A removable steel chamber hangs in the deck of a lab instrument, and the joint between its rim and the painted deck must keep splashed sample and 70% ethanol away from mains electrics below. Measured from the chamber's centre, the deck's opening is 188 x 207 mm with 3 mm corners, the rim above it is 199 x 233 mm with 6 mm corners, and four M4 screws at (±80, ±110) mm pull the two flat faces together. Their nuts, pressed into the deck from below, are closed at the lower end, so liquid that creeps down a thread stays in the nut. The chamber comes out for service and goes back on the same seal; 300 seals are needed a year.

The joint is flat and is only splashed, never under pressure, so a flat ring cut from sheet is enough. EPDM stands up to water and ethanol. A steel-rule die cuts outline, opening and holes in one stroke, and costs little at 300 a year.

The ring is 1 mm thick and is screwed down to 0.85 mm. This takes up small unevenness in paint and sheet; the seal midway between screws 220 mm apart is to be tested.

It covers the whole overlap of rim and deck: 5.5 mm wide along the sides and 13 mm at the ends. The inner edge follows the deck's opening, so no rubber hangs into it when the chamber is lowered.

The 4.5 mm screw holes lie in the middle of the wide ends, with 4.25 mm of rubber on either side. Once the screws are in, they keep the ring from shifting.

The model, in OpenSCAD:

```openscad
// Tray gasket.

$fn = 96;

TRAY_L = 204;
RIM_W = 199;
RIM_L = 233;
HATCH = [188, TRAY_L + 3];
SEAL_T = 1;
CLEAR_4 = 4.5;

eps = 0.01;

opening = HATCH;
radius = 3;
thick = SEAL_T;

// The four corners of a rectangle about (x, y).
function grid(width, length, x = 0, y = 0) =
    [for (v = [-1, 1], u = [-1, 1]) [x + u * width / 2, y + v * length / 2]];

TRAY_SCREWS = grid(160, 220);

module rounded_rectangle(size, r) {
    offset(r = r)
        square([size[0] - 2 * r, size[1] - 2 * r], center = true);
}

// Round holes.
module circles(places, d) {
    for (p = places)
        translate(p)
            circle(d = d);
}

linear_extrude(height = thick)
    difference() {
        rounded_rectangle([RIM_W, RIM_L], 6);
        rounded_rectangle(opening, radius);
        circles(TRAY_SCREWS, CLEAR_4);
    }
```
